- Job: take a drive motor's turning from its pinion down to a bevel pinion beside a robot's wheel.
- Datum: the underside of the upper gear mesh; heights are negative downward.
- Motor pinion: steel, 16 teeth, module 1.25, from 0 to +7 mm, on an axis 26.25 mm away. The reduction is 1.625.
- Bearings: two 8 x 16 x 5, at -0.5 to -5.5 and -18.2 to -23.2 mm. Inner rings are 10.6 mm outside and must not creep.
- Bevel pinion: 8 mm D bore with its flat 3.5 mm from the axis, from -23.2 to -44.3 mm; the top 1.1 mm of the bore is round. Its tooth force acts near -40.5 mm.
- Room: 24 mm round the axis; a fixed plate at +9.6 mm, with screw heads under it down to +6.85 mm.
- Load: 2.2 N m at peak, about 3,450 rpm, often reversed.
- Required: four a year.

The reduction and centre distance give 26 teeth. I cut them on the shaft itself, which saves a joint between gear and shaft. C45 lets the teeth be hardened to run against the steel pinion. The piece is turned against the tailstock and hobbed, and the flat is cut; after hardening the journal is ground.

The gear is 6 mm wide and 35 mm over its tips, inside the room. Tooth force is 2.2 / 0.01625 = 135 N. A 10 mm shoulder, 0.5 mm high, touches only the upper bearing's inner ring.

The 8.008 mm journal presses into both bearings. Its 0.4 mm end chamfer starts the fit. The bevel's force, about 271 N, hangs 19.8 mm below the lower bearing's middle: 271 x 19.8 / 50.3 = 107 MPa, well within C45.

A 20 mm long flat at the lower end carries the bevel pinion's torque.

The part in CadQuery (millimetres):

```python
"""Offset shaft."""

import math
import cadquery as cq

TUBE_H = 50.8
LEAD_IN = 0.4  # chamfer of seats and spigots
SEAT_FIT = 0.008
SMALL_BORE = 8
SMALL_FLANGE_B = 1.1
SHAFT_FLAT = 3.5


def polar(r, degrees):
    return (r * math.cos(math.radians(degrees)), r * math.sin(math.radians(degrees)))


PAN_Z = 30  # this, DECK, SPUR_Z and BEVEL_PINION_Z are heights over the floor; only the shaft's length comes from them
DECK = PAN_Z + TUBE_H
GEAR_M, BACKLASH = 1.25, 0.12
OFFSET_TEETH = 26
STEER_H = 20.5
SHOULDER_D, STEP = 10, 0.5  # shaft shoulders touch the inner ring only
SPUR_FACE = 6
SPUR_Z = DECK + STEER_H + SMALL_FLANGE_B + STEP
BEVEL_PINION_Z = 58.6


def section(*points):
    """Half of a round piece, from points (radius, z)."""
    return cq.Workplane("XZ").polyline(points).close()


def flank(teeth, module):
    """Root, foot, middle and tip of an involute flank, as (radius, degrees from the tooth's middle)."""
    pitch, pressure = module * teeth / 2, math.radians(20)
    base, root, tip = pitch * math.cos(pressure), pitch - 1.25 * module, pitch + module
    involute = lambda a: math.tan(a) - a
    half = lambda r: math.degrees((math.pi * module - BACKLASH) / 4 / pitch + involute(pressure) - involute(math.acos(min(base / r, 1))))
    foot = max(base, root + 0.3 * module)
    return [(r, half(r)) for r in (root, foot, (foot + tip) / 2, tip)]


def spur(teeth):
    """A spur gear's outline, a tooth on +x."""
    (root, a0), (foot, a1), (mid, a2), (tip, a3) = flank(teeth, GEAR_M)
    step = 360 / teeth
    outline = cq.Workplane("XY").moveTo(*polar(root, a0 - step))
    for t in (k * step for k in range(teeth)):
        outline = (
            outline.lineTo(*polar(root, t - a0))
            .lineTo(*polar(foot, t - a1))
            .threePointArc(polar(mid, t - a2), polar(tip, t - a3))
            .threePointArc(polar(tip, t), polar(tip, t + a3))
            .threePointArc(polar(mid, t + a2), polar(foot, t + a1))
            .lineTo(*polar(root, t + a0))
        )
    return outline.close()


JOURNAL = (SMALL_BORE + SEAT_FIT) / 2
OFFSET_SHAFT_L, OFFSET_FLAT = SPUR_Z - BEVEL_PINION_Z, 20

journal = section(
    (0, 0),
    (SHOULDER_D / 2, 0),
    (SHOULDER_D / 2, -STEP),
    (JOURNAL, -STEP),
    (JOURNAL, LEAD_IN - OFFSET_SHAFT_L),
    (JOURNAL - LEAD_IN, -OFFSET_SHAFT_L),
    (0, -OFFSET_SHAFT_L),
).revolve(360, (0, 0, 0), (0, 1, 0))

# flat for the bevel pinion
flat = cq.Workplane("XY", origin=(SHAFT_FLAT + 1, 0, -OFFSET_SHAFT_L)).box(
    2, SMALL_BORE, OFFSET_FLAT, centered=(True, True, False)
)

result = spur(OFFSET_TEETH).extrude(SPUR_FACE).union(journal).cut(flat)
```
